The output stage of a 13.56 MHz generator sits in a screened bay on top of a heat sink. We need the bay's front wall. It has to hold the RF field in, yet let an impeller in front of it draw cooling air over the coils.

Datum: the sink's top face, on its centreline, at the bay's front plane; x points into the bay, sizes in mm.

- Two M3 screws, which also hold the sink, at x = 10, y = ±52.5.
- Case walls at y = -89.0 and 88.7.
- Screening lid: underside at z = 45.
- A self-adhesive contact strip, 145 long, bonds wall and lid. It needs a flat, conducting band on the bay side from z = 38 to 42.
- Coils stand between z = 10 and 39.
- A circuit board begins at x = 21.
- Room air, 10 to 35 °C.
- Yearly need: 400.

One bend does the job: an upright wall 175.6 mm wide and 44.8 mm high, with a foot on the heat sink. It is laser cut and folded from 1.52 mm aluminium 5052-H32. It is left unpainted, because the contact strip must touch metal.

The air passes through 28 holes of 5 mm in two rows, 22 and 32 mm above the sink, level with the coils. At 13.56 MHz the wavelength is 300 / 13.56 = 22 m, so holes of this size let hardly any field out. The upper row ends at 34.5 mm and leaves the band for the contact strip whole.

The wall stops 0.2 mm below the lid, so the lid can't rest on it, and the strip bridges that gap. About 1 mm is left at each side for fitting.

The foot reaches 16.8 mm into the bay and ends 4.2 mm before the board. Its two 3.4 mm holes use the sink's own screws, and their heads clear the 1.6 mm bend.

The model, in FreeCAD:

```python
"""RF bulkhead, in the whole generator's coordinates: the brief's datum lies at x = 231, y = -129.5, z = 33, with the axes the same way round."""

import FreeCAD as App
import Part
from FreeCAD import Vector

T, R = 1.52, 1.6  # sheet and inner bend radius
M3_CLEAR = 3.4
RF_Y = -129.5
FIN_T = 1.6
FIN_PITCH = 7
FINS = 25
SINK_Z = 33
SINK_W = (FINS - 1) * FIN_PITCH + FIN_T
SINK_SCREWS = [(241, RF_Y + s * 7.5 * FIN_PITCH) for s in (-1, 1)]
SHIELD_X = 231
SHIELD_POST_L = 45
SHIELD_Z = SINK_Z + SHIELD_POST_L


def bend(shape, x, z, r):
    """Round the edge along y that passes through x, z."""
    edges = [e for e in shape.Edges if abs(e.CenterOfMass.x - x) < 0.001 and abs(e.CenterOfMass.z - z) < 0.001]
    return shape.makeFillet(r, edges)


width = SINK_W + 6
foot = 16 + T / 2
height = SHIELD_Z - 0.2 - SINK_Z
y = RF_Y - width / 2

bulkhead = Part.makeBox(foot, width, height, Vector(SHIELD_X, y, SINK_Z))
bulkhead = bulkhead.cut(Part.makeBox(foot, width + 2, height, Vector(SHIELD_X + T, y - 1, SINK_Z + T)))
bulkhead = bend(bulkhead, SHIELD_X, SINK_Z, R + T)
bulkhead = bend(bulkhead, SHIELD_X + T, SINK_Z + T, R)

holes = [Part.makeCylinder(M3_CLEAR / 2, T, Vector(sx, sy, SINK_Z)) for sx, sy in SINK_SCREWS]
for i in range(14):  # the blower draws air over the coils through these
    for z in (55, 65):
        holes.append(Part.makeCylinder(2.5, T, Vector(SHIELD_X, RF_Y + (i - 6.5) * 10, z), Vector(1, 0, 0)))

result = bulkhead.cut(holes)
Part.show(result)
```
